When a breaker pole opens under load, an arc burns between its contacts. This piece must draw the arc in, cool it and let the gas out behind. X runs back from the case's shoulder, Y up from its load end, in mm.

1. The contacts meet at (45.4, 62). The moving arm is 9.6 wide, its tip reaches X 49.8, and it swings down some 9 mm.
2. The fixed side is a strap 9.7 wide that ends at X 48.3, with its lower face at Y 63.5.
3. Keep 3 of air to the arm and 5 to the strap.
4. The gas channel's rear wall is at X 56.5.
5. The pole is 25.4 wide, and its case needs side walls of 3.
6. 450,000 a year.

Steel attracts an arc because it gathers the arc's own magnetic field, so a steel channel wraps the moving contact's path on three sides. One 0.8 mm stamping, folded twice and nickel plated, replaces a stack of separate plates.

Its legs stand 7.8 mm from the middle inside, 3.0 mm from the arm. The web's inner face is at X 53, 3.2 mm behind the arm's tip. The top edge stops at Y 59.2, which keeps 5.2 mm to the nearest corner of the strap. The outside width of 17.2 mm leaves 4.1 mm a side for the case.

Three slots across the web, each 9 × 1.6 mm at 4 mm pitch, let the gas through to the 2.7 mm space behind. The bars between them are 2.4 mm wide, three times the thickness, which suits the punch. Breaking capacity can only be shown by test.

CAD program (OpenSCAD, mm):

```openscad
// Arc chute.

$fn = 96;

// 3 of air to the arm, 5 to the line side
CHUTE_T = 0.8;
CHUTE_R = 0.8;
CHUTE_SIDE = 8.6;
CHUTE_FROM = 44;
CHUTE_TO = 53.8;
CHUTE_LOW = 45.6;
CHUTE_HIGH = 59.2;

CHUTE_SLOTS = 3;
CHUTE_SLOT_PITCH = 4;
CHUTE_SLOT_W = 1.6;
CHUTE_SLOT_L = 9;

height = CHUTE_HIGH - CHUTE_LOW;
eps = 0.01;

// A rectangle on the X axis whose two lower corners are rounded with radius r.
module trough(width, height, r) {
    hull() {
        for (side = [-1, 1])
            translate([side * (width / 2 - r), r])
                circle(r);
        translate([-width / 2, r])
            square([width, height - r]);
    }
}

// A U along X from 0: its web's outer face is at Y = 0, and its legs rise to height.
// It is bent from a strip of thickness t with inner radius r.
module channel(width, height, t, r, length) {
    rotate([0, 90, 0])
        linear_extrude(length)
            difference() {
                trough(width, height, r + t);
                translate([0, t])
                    trough(width - 2 * t, height, r);
            }
}

// A slot along Y, centred on the origin.
module slot(length, width) {
    hull()
        for (end = [-1, 1])
            translate([0, end * (length - width) / 2])
                circle(d = width);
}

difference() {
    translate([CHUTE_TO, CHUTE_LOW, 0])
        rotate([0, 0, 90])
            channel(2 * CHUTE_SIDE, CHUTE_TO - CHUTE_FROM, CHUTE_T, CHUTE_R, height);

    for (i = [0 : CHUTE_SLOTS - 1])
        translate([
            CHUTE_TO - CHUTE_T - eps,
            CHUTE_LOW + height / 2 + (i - (CHUTE_SLOTS - 1) / 2) * CHUTE_SLOT_PITCH,
            0
        ])
            rotate([90, 0, 90])
                linear_extrude(CHUTE_T + 2 * eps)
                    slot(CHUTE_SLOT_L, CHUTE_SLOT_W);
}
```
